In a coater's lift, a ball nut pushes the die's slide up from below but must be free to run down without it, so the nut needs a carrier on which the slide's saddle merely rests. With the datum on the screw's axis at the saddle's underside, y to the rear, the nut has a 24 mm body and four M4 x 16 screws, which come up through its 8 mm flange on a 32 mm circle, at 45° to x and y; two 6 mm pins at x ±21 rise into the saddle, an 8 mm stop pin at x -30, z -8 runs back into a slot in the arm, and an inductive sensor at x -34 looks down from 0.5 mm above. The slide's plate stands at y -25, the arm at y 21 and a fixed pin from x 30 to 38; thrust peaks at 2,500 N with a 4 mm screw lead, and 60 are made a year.

The carrier has to lift, yet never pull down, so its top is a plain face with no fastening to the saddle. The two guide pins slide in the saddle and keep the nut from turning: 2,500 N x 4 mm / 2π = 1.6 N m, or 38 N on pins 42 mm apart.

It is milled from 304 stainless steel. An inductive sensor sees steel from further off than aluminium, and here it has to see it across 0.5 mm. Flange face, nut bore and pin holes are cut in one holding, so that the pins run parallel to the screw.

The block is 16 mm high, which leaves 4 mm above and below the stop pin's hole. It is lopsided on purpose. To the left it reaches x -40, to hold the stop pin and lie under the sensor; to the right it ends at x 27, 3 mm short of the fixed pin that it passes. Front and back keep 2 mm from plate and arm.

CAD program (CadQuery, mm):

```python
"""Lift nut housing. It only pushes the saddle up: when the lip meets a sheet or a finger, the nut runs on alone, over its whole stroke if need be.

The origin lies on the screw's axis at the block's mid-height, 8 mm below the brief's datum; z points up and y to the rear.
LIFT_Y, PLATE_FACE and LIFT_HOUSING_BACK are the machine's own y, in which the screw's axis stands at 24.
"""

import cadquery as cq

PITCH = {2.5: 0.45, 3: 0.5, 4: 0.7, 5: 0.8, 6: 1, 8: 1.25, 10: 1.5, 16: 2}
PRESS = 0.02
LEAD_IN = 0.5
LIFT_Y = 24
PLATE_FACE = -13
PLATE_T = 12
PLATE_BACK = PLATE_FACE + PLATE_T
LIFT_NUT_D, LIFT_NUT_CIRCLE, LIFT_NUT_FLANGE_T = 24, 32, 8
SADDLE_W = 80
LIFT_HOUSING_X, LIFT_HOUSING_H, LIFT_HOUSING_BACK = (-SADDLE_W / 2, 27), 16, 43
GUIDE_PIN_D = 6
GUIDE_PIN_OFF = 21
STOP_PIN_D = 8
STOP_PIN_OFF = -30
STOP_PIN_IN = 12
LIFT_NUT_SCREW_D, LIFT_NUT_SCREW_LENGTH = 4, 16

left, right = LIFT_HOUSING_X
front, back = PLATE_BACK + 2 - LIFT_Y, LIFT_HOUSING_BACK - LIFT_Y

# Threads that run three pitches past the screws' tips.
thread_depth = LIFT_NUT_SCREW_LENGTH - LIFT_NUT_FLANGE_T + 3 * PITCH[LIFT_NUT_SCREW_D]

housing = (
    cq.Workplane("XY")
    .box(right - left, back - front, LIFT_HOUSING_H, centered=(False, False, True))
    .translate((left, front, 0))
)

# Nut bore with its chamfered mouth
housing = housing.faces(">Z").workplane(origin=(0, 0, 0)).hole(LIFT_NUT_D)
housing = housing.faces("<Z").edges("%CIRCLE").chamfer(LEAD_IN)

# Stop pin
housing = (
    housing.faces(">Y")
    .workplane(origin=(STOP_PIN_OFF, 0, 0))
    .hole(STOP_PIN_D - PRESS, STOP_PIN_IN + 1)
)

# Guide pins
housing = (
    housing.faces(">Z")
    .workplane(origin=(0, 0, 0))
    .pushPoints([(-GUIDE_PIN_OFF, 0), (GUIDE_PIN_OFF, 0)])
    .hole(GUIDE_PIN_D - PRESS)
)

# Lift nut screws
housing = (
    housing.faces("<Z")
    .workplane(origin=(0, 0, 0))
    .polarArray(LIFT_NUT_CIRCLE / 2, 45, 360, 4)
    .hole(LIFT_NUT_SCREW_D, thread_depth)
)

result = housing
```
